Three joints of a robot arm have bearings of 50 mm bore on hollow shafts, and one nut should clamp the inner ring in all of them.

Each shaft has an M48 × 1 thread, 4.5 mm long with a 0.7 mm chamfer at its end, that begins at the bearing's face. The smallest inner ring is 55.6 mm across; outside it are the seal and the outer ring, which mustn't be touched. In the tightest joint the nut turns in a recess 56.7 mm across and 4.8 mm deep, which comes over it as the joint is closed. Before that it can be tightened only from its free face, which lies 14.5 mm deep in a bore 78 mm across.

One of the bearings has a split inner ring that the nut must keep shut. Tilting of the arm loads a nut with up to 4 kN along the shaft. The joints run wet. That makes 60 nuts a year.

The smallest bearing and the recess fix most of this nut. At 54.4 mm outside it covers 2.2 mm of the inner ring's face, chamfers included, stays inside that ring's 55.6 mm and clears the recess by more than 1 mm a side. It is 4.5 mm thick, which uses the whole shaft thread and leaves 0.3 mm in the recess.

Short of the shaft's chamfer, 3.8 turns of M48 × 1 have about π × 48 × 3.8 / 2 = 287 mm² in shear, so 4 kN gives 14 MPa. Anodised 7075-T6 bears that easily and matches the wet surroundings.

The nut is turned and threaded from tube, bearing face first, because a split inner ring needs even pressure all round. Four notches, cut 2 mm deep into the free face at the rim, take a face spanner. A hook spanner couldn't swing in the 78 mm bore. The nut is set with thread locker, since it has no other lock and the load on it reverses as the arm moves.

CAD program (CadQuery, mm):

```python
"""Large ring nut."""

import cadquery as cq

BORE = 50
NUT_THICK = 4.5
ABUT = 1.6

nut_thread = BORE - 2

nut = (
    cq.Workplane("XY")
    .circle(BORE / 2 + ABUT + 0.6)
    .extrude(NUT_THICK)
    .edges("%CIRCLE")
    .chamfer(0.3)
    .faces(">Z")
    .workplane(origin=(0, 0, NUT_THICK))
    .hole(nut_thread)
)

nut = (
    nut.faces(">Z")
    .workplane(origin=(0, 0, NUT_THICK))
    .polarArray(BORE / 2 + ABUT + 1, 0, 360, 4)
    .circle(3 / 2)
    .cutBlind(-2)
)

result = nut
```
